Please draw the plate that closes the top and the bottom of a valve cabinet on a lifting arm. One drawing should serve both ends, 160 pieces a year.

The cabinet is a folded U of 1.5 mm sheet steel, 460 mm wide and 208 mm deep outside, with 4 mm inside bend radii. Its open side is closed by a flat door. The plate lies inside the U, flush with its end, and reaches to the door. It keeps the thin shell square.

Hoses enter through two grommets that snap into 50 mm holes. Measured from the outside of the back wall and from the cabinet's middle, they sit 48 mm deep, 60 mm to one side and 40 mm to the other. The cabinet hangs indoors in a paint plant and is painted after it is put together.

The plate only has to hold a thin shell square and carry two grommets, so a flat laser-cut blank is enough. Folded rims would add bends without adding anything the shell needs, because its walls already stand round three edges. I take DC01 in 1.5 mm, the shell's own thickness, so that both sides of the weld heat alike.

It is 457 mm wide, the clear width between the walls, and 206.5 mm deep, from the back wall's inner face to the door. The two rear corners are rounded to 4.5 mm, a little more than the shell's 4 mm bend, so the plate seats against the walls and doesn't ride up on the radius. The two 50 mm holes leave 50 mm of sheet between them. Top and bottom use the same plate the same way up.

CAD program (build123d, mm):

```python
"""Cabinet end."""

from build123d import *

WAY_D = 50
CABINET_HALF = 230
CABINET_DEPTH = 208
CABINET_T = 1.5
CABINET_R = 4
CABINET_WAYS = [(-48, -60), (-48, 40)]
DOWN = (Align.CENTER, Align.CENTER, Align.MAX)
CUT = Mode.SUBTRACT


def outline(points, plane=Plane.XY):
    """A closed sketch. A third number rounds that corner, or chamfers it if it is negative."""
    with BuildSketch(plane) as sketch:
        with BuildLine():
            Polyline(*[p[:2] for p in points], close=True)
        face = make_face(mode=Mode.PRIVATE).face()
        add(face if face.normal_at().Z > 0 else -face)
        for x, y, size in (p for p in points if len(p) > 2):
            corner = sketch.vertices().sort_by_distance((x, y, 0))[0]
            fillet(corner, size) if size > 0 else chamfer(corner, -size)
    return sketch.sketch


def above(points, z):
    return [Pos(x, y, z) for x, y in points]


def holes(d, places, depth):
    with Locations(*places):
        Cylinder(d / 2, depth, align=DOWN, mode=CUT)


def through(d, points, thickness):
    holes(d, above(points, thickness), thickness)


y = CABINET_HALF - CABINET_T
with BuildPart() as end:
    extrude(outline([(-CABINET_DEPTH, -y), (-CABINET_T, -y, CABINET_R + 0.5), (-CABINET_T, y, CABINET_R + 0.5), (-CABINET_DEPTH, y)]), CABINET_T)
    through(WAY_D, CABINET_WAYS, CABINET_T)

result = end.part
```
